A satellite receiver's cable enters a drone's hull through a slot in the roof, 8 mm wide (x) and 16 mm long (y). The slot is that big because the cable's plug goes through it. Your part closes the slot once the plug is inside; the cable, 3 mm thick, stays in place and leaves upward at the slot's middle, which is the datum.

Two M3 threaded nuts are set in the roof at x = ±10; their flanges are 7.5 mm across and 1 mm high. Rubber grommets 12 mm across stand round it at (±21, -4), (±18.5, 10.5) and (±18.5, -18.5), and two of 9 mm at (±5, -19). Sealant will fill every gap, so give it something to hold to. There is no load but spray and short immersion. 150 a year.

The plug is already through, so the cable can't be threaded into a hole. I cut a notch 3.6 mm wide from the middle out to one long edge, and the cover slides in round the cable from the side. The 0.3 mm left on each side fills with sealant.

The outline is a slot shape of 29 x 22 mm. It laps the opening by 3 mm at each end of its length, and its round ends pass the nearest grommets by about 1 mm. Two 3.4 mm holes at ±10 mm take the screws, with 2.8 mm of material outside them.

It rests on the nuts' flanges, 1 mm above the roof, which sets an even bed for the sealant. At 2 mm it is stiff enough for a part that carries nothing.

With 150 a year and no load, it is printed in PA12 beside other parts. Paint closes the pores of the sintered nylon.

The model, in build123d:

```python
"""Slot cover."""

from build123d import *

SLOT_COVER = (29, 22, 2)
SLOT_SCREW = 10
SLOT_NOTCH = 3.6
CLEAR = {2: 2.4, 2.5: 2.7, 3: 3.4}

with BuildPart() as cover:
    with BuildSketch():
        SlotOverall(*SLOT_COVER[:2])
        with GridLocations(2 * SLOT_SCREW, 0, 2, 1):
            Circle(CLEAR[3] / 2, mode=Mode.SUBTRACT)
        with Locations((0, SLOT_COVER[1] / 2)):
            SlotCenterToCenter(SLOT_COVER[1], SLOT_NOTCH, rotation=90, mode=Mode.SUBTRACT)  # the cable slides in from the side
    extrude(amount=SLOT_COVER[2])

result = cover.part
```
